- The finger that closes a small robot's gripper, turned directly by a servo.
- Datum: the jaw axis (y); x ahead and z up, as the still jaw lies.
- Servo horns: 20 in diameter, four M3 on a 14 circle, faces at y = 18.7 (driven) and −18.7 (idler, which can move 0.5 outward).
- Between the horns lies the servo's case, 32 along y and 35 over its raised strips. It reaches 12.35 to each side of the axis in x, 10.1 above it and 35.1 below; its upper corners are cut by 2.
- The still jaw's flanks leave a radius of 10.4 free round the axis.
- When shut, the tip must meet a flat pad 28.2 below the axis, 72 to 82 ahead of it. From there the jaw opens by 110°.
- Servo: 2.9 N m at stall, 1.0 N m rated. Objects weigh up to 0.2 kg.
- One per robot, 400 a year.

The servo's torque goes straight into the finger, so the piece is a fork on both horns that runs out into one finger, printed in PLA lying down.

The fork is 37.7 mm wide inside, 0.3 mm over the horns, and 48 mm outside. Its cheeks have a radius of 10 mm to turn in the 10.4 mm that is free. Screw heads on a 14 mm circle reach just that rim, so the rear counterbores are simply open to it.

The finger is 82.5 mm long. Turned down by 11.3° its tip lands 78.5 mm ahead of the axis, on the pad. Stall there gives 2.9 / 0.0785 = 37 N, and the rated torque 13 N.

Where the last step begins, 10.5 mm from the tip, the finger is about 10.8 x 8 mm: 37 × 10.5 / 115 = 3.4 MPa. The gripping face has two 2 mm steps.

The part in CadQuery (millimetres):

```python
"""Moving jaw."""

import math
import cadquery as cq

PLAY = 0.2
M3_CLEAR, M3_HEAD = 3.4, 6
PIN_HOLE = 2  # for tying on pads and leads
LEAD_IN = 0.6
SERVO_W = 24.7
SERVO_H = 32
HORN_D = 20
HORN_FACE = 18.7
HORN_CIRCLE = 14
HORN_FLOOR = 3.6
FORK_PLAY = 0.3  # by which a fork is wider than the horns; its screws then draw the idler out to the cheek
IDLER_FACE = HORN_FACE + FORK_PLAY
CRADLE_D, CRADLE_H = (HORN_D + 0.3, 24), 0.8  # an arc inside each cheek, which stops the horn under its screw holes
JAW_W, JAW_R, JAW_WEB, JAW_THROAT, JAW_EDGE = 48, 10, 17.6, 7, 1.6
MOVING_FINGER = [(-JAW_R - 1, -JAW_R), (22, -JAW_R), (27, -8.3), (62, -8.3), (62, -10.3), (72, -10.3), (72, -12.3), (82.5, -12.3),
                 (82.5, -7.5), (59, 4.2), (26, 8), (6, JAW_R), (-JAW_R - 1, JAW_R)]
MOVING_FINGER_PLAN, MOVING_BLEND = [(-JAW_R - 1, JAW_W / 2), (22, JAW_W / 2), (27, 11), (60, 7), (82.5, 4)], 3.5
MOVING_HOLES = [(20.5, 3.3), (30, 1.8), (39.5, 0.7), (49, -0.6), (58.5, -1.8)]


def mirrored(half):
    """A whole outline from its half on the positive side of the second coordinate."""
    return [*half, *[(u, -v) for u, v in reversed(half)]]


def outline(points, radius, low, high):
    """A polygon whose corners between low and high are rounded."""
    corners = cq.selectors.BoxSelector((*low, -1), (*high, 1))
    return cq.Sketch().polygon([*points, points[0]]).vertices(corners).fillet(radius)


def across(y):
    """A workplane in x, z at this y."""
    return cq.Workplane("XZ", origin=(0, y, 0))


plan = outline(mirrored(MOVING_FINGER_PLAN), MOVING_BLEND, (0, -JAW_W), (100, JAW_W))
profile = outline(MOVING_FINGER, JAW_W, (0, 0), (100, 2 * JAW_R))
part = (
    cq.Workplane("XY", origin=(0, 0, -SERVO_H / 2))
    .placeSketch(plan)
    .extrude(SERVO_H)
    .intersect(across(JAW_W / 2).placeSketch(profile).extrude(JAW_W))
)

# the rim of the back, without its two ends
part = (
    part.faces()
    .filter(lambda f: f.normalAt().z > 0.5)
    .edges()
    .filter(lambda e: e.BoundingBox().xlen > 0.01)
    .fillet(JAW_EDGE)
)

# the round rear end
corners = (
    cq.Sketch()
    .push([(-JAW_R, 0)])
    .rect(2 * JAW_R, 4 * JAW_R)
    .reset()
    .circle(JAW_R + PLAY / 2, mode="s")
)
part = part.cut(across(JAW_W / 2).placeSketch(corners).extrude(JAW_W))

# the room between the fork's cheeks, from its tip to its web
gap = (
    cq.Workplane("XY", origin=(-SERVO_W, -IDLER_FACE, 0))
    .box(SERVO_W + JAW_WEB, HORN_FACE + IDLER_FACE, 2 * SERVO_W, centered=(False, False, True))
    .edges("|Z and >X")
    .fillet(JAW_THROAT)
)
part = part.cut(gap)

# on both cheeks: a lead-in at the rim, and the cradle that stops and centres the horn
inner, outer = CRADLE_D[0] / 2, CRADLE_D[1] / 2
c, s = math.cos(math.radians(40)), math.sin(math.radians(40))
for side, face in ((1, HORN_FACE), (-1, IDLER_FACE)):
    ramp = [(-JAW_R - 1, face), (2 * LEAD_IN - JAW_R, face), (-JAW_R, face + LEAD_IN), (-JAW_R - 1, face + LEAD_IN)]
    part = part.cut(
        cq.Workplane("XY", origin=(0, 0, -JAW_R))
        .polyline([(x, side * y) for x, y in ramp])
        .close()
        .extrude(2 * JAW_R)
    )
    part = part.union(
        across(side * face)
        .moveTo(inner * c, -inner * s)
        .threePointArc((inner, 0), (inner * c, inner * s))
        .lineTo(outer * c, outer * s)
        .threePointArc((outer, 0), (outer * c, -outer * s))
        .close()
        .extrude(side * CRADLE_H)
    )

part = part.cut(across(JAW_W / 2).pushPoints(MOVING_HOLES).circle(PIN_HOLE / 2).extrude(JAW_W))

# four sunk screws into each horn
for side, face in ((1, HORN_FACE), (-1, IDLER_FACE)):
    seat = side * (face + HORN_FLOOR)
    part = part.cut(
        across(side * face)
        .polarArray(HORN_CIRCLE / 2, 45, 360, 4)
        .circle(M3_CLEAR / 2)
        .extrude(-side * HORN_FLOOR)
    )
    part = part.cut(
        across(seat)
        .polarArray(HORN_CIRCLE / 2, 45, 360, 4)
        .circle(M3_HEAD / 2)
        .extrude(-side * HORN_FACE)
    )
    # the rear counterbores open to the rim
    part = part.cut(
        across(seat)
        .polarArray((HORN_CIRCLE + M3_HEAD) / 2, 135, 90, 2)
        .rect(M3_HEAD, M3_HEAD)
        .extrude(-side * HORN_FLOOR)
    )

result = part
```
